A robot's upper arm has a round service opening at each end, closed by a flat lid. Fine coating powder must not get in. Joint grease gets on the seal, because a filling plug lies behind each lid. Design the seal between lid and arm.

Measured from the opening's centre: the opening is 126 mm in diameter, the lid is 150 mm in diameter and 3 mm thick, and six M4 screws hold it on a 138 mm circle, evenly spaced. Both faces are flat and have no groove. Fitters open the lids for service and must be able to fit a new seal without special care. Two to a robot, 600 a year.

With flat faces and no groove, a flat ring is the simplest seal, and it fits either way up. Nitrile resists the grease, and a steel-rule die cuts ring and holes in one stroke.

The ring fills the whole land, from 126 to 150 mm. Its 4.5 mm screw holes on the 138 mm circle leave 3.75 mm of rubber on each side, so the seal is unbroken both inside and outside the screws. The holes also hold the ring in place while the lid goes on.

The sheet is 1.5 mm thick and is tightened to 1.2 mm. That fifth of squeeze takes up small waves in a thin lid between screws 69 mm apart.

The part in OpenSCAD (millimetres):

```openscad
// Lid gasket.

$fn = 360;

GASKET_SHEET = 1.5;
CLEARANCE = 4.5;  // M4
ARM_OPENING = 126;
LID_D = 150;
LID_CIRCLE = 138;

linear_extrude(GASKET_SHEET)
    difference() {
        circle(d = LID_D);
        circle(d = ARM_OPENING);
        for (k = [0:5])
            rotate(60 * k)
                translate([LID_CIRCLE / 2, 0])
                    circle(d = CLEARANCE, $fn = 96);
    }
```
